- Job: the left top member of a gantry router's frame; a bridge runs along it.
- Datum: front of the front leg y = 0, the beam's top face z = 0, the legs' inner faces x = 0, outboard positive.
- Two legs, 152.4 wide and 203.2 deep, centred at y = 101.6 and 1,551.6, are welded underneath. A wall hangs flush on the inner faces of legs and beam, with M6 screws at y = 600 and 1,050, z = -135.
- A hollow cross tie, 152.4 wide and 177.8 high, is welded to the inner face, centred at y = 1,526 and flush with the beam's top; the rear leads come through it.
- On top: a rail at x = 41, and the seats of a ball screw, 76 wide, at x = 151.
- The front end carries a door track's plate at y = -380. The bridge's motor reaches back to y = 1,807 and must stay over the beam.
- 6 mm leads pass the inner face at y = -240 and 1,526, z = -110, and leave downward at x = 172, y = 105.
- Load: 3.5 kN, moving between the legs.
- 25 a year.

The top has to hold a rail and a screw side by side, out to x = 151 + 38 = 189 mm. A rectangular tube 228.6 wide and 177.8 high (9 x 7 inch) does so in one piece, and the rail still stands over the legs. A width of 203.2 mm would hold both too, but 8 x 7 inch is not a standard tube. The inner face lies at x = 0, so the further 25.4 mm are outboard; the designer of the plates on both ends is asked to widen them by as much on that side.

With 9.5 mm walls the second moment is 3.5e7 mm⁴. 3.5 kN in the middle of the 1,247 mm between the legs bends it 3,500 x 1,247³ / (48 x 205,000 x 3.5e7) = 0.02 mm, even with hinged ends. An open channel would twist under a load beside its middle.

The tube is sawn to 2,255 mm, from y = -380 to 1,875, and drilled before welding. Its hollow is the cable way: two 25 mm holes in the inner face and one of 13 mm underneath, just outside the leg. The 9.5 mm wall is thick enough for the wall's two M6 threads, so no nuts are needed inside.

CAD program (FreeCAD, mm):

```python
"""Top beam left. Origin: in the middle of its width, level with its top face and with the front leg's front; outboard is -x."""

import FreeCAD as App
import Part
from FreeCAD import Vector

RIGHT, DOWN = Vector(1, 0, 0), Vector(0, 0, -1)
FRAME_TOP = 1900
LEG_X = 1000
LEG_W = 152.4
FRAME_WALL = 9.525
INNER_X, OUTER_X = LEG_X - LEG_W / 2, LEG_X + LEG_W / 2
BEAM_W, BEAM_H, BEAM_FRONT, BEAM_REAR = 228.6, 177.8, -380, 1875  # 9 x 7 inch tube
BEAM_X = INNER_X + BEAM_W / 2
WALL_MID_YS, WALL_TOP_Z = (600, 1050), 1765
WIRE_HOLE, WIRE_Z, WIRE_FRONT_Y, WIRE_REAR_Y = 25, 1790, -240, 1526  # cable ways in the top beams
STOP_AT = (105, 1580)


def drill(shape, d, depth, spots, out):
    return shape.cut([Part.makeCylinder(d / 2, depth, Vector(*spot), out * -1) for spot in spots])


def rounded_bar(w, h, length, r):
    """A bar along y, centred on the y axis, with its long edges rounded."""
    bar = Part.makeBox(w, length, h, Vector(-w / 2, 0, -h / 2))
    long_edges = [e for e in bar.Edges if abs(e.BoundBox.YLength - length) < 0.01]
    return bar.makeFillet(r, long_edges)


def box_section(w, h, length, wall):
    return rounded_bar(w, h, length, 2 * wall).cut(rounded_bar(w - 2 * wall, h - 2 * wall, length, wall))


inner = BEAM_W / 2
beam = box_section(BEAM_W, BEAM_H, BEAM_REAR - BEAM_FRONT, FRAME_WALL)
beam.translate(Vector(0, BEAM_FRONT, -BEAM_H / 2))
beam = drill(beam, 6, FRAME_WALL, [(inner, y, WALL_TOP_Z - FRAME_TOP) for y in WALL_MID_YS], RIGHT)
beam = drill(beam, WIRE_HOLE, FRAME_WALL, [(inner, y, WIRE_Z - FRAME_TOP) for y in (WIRE_FRONT_Y, WIRE_REAR_Y)], RIGHT)
beam = drill(beam, 13, FRAME_WALL, [(BEAM_X - OUTER_X - 20, STOP_AT[0], -BEAM_H)], DOWN)

result = beam
Part.show(result)
```
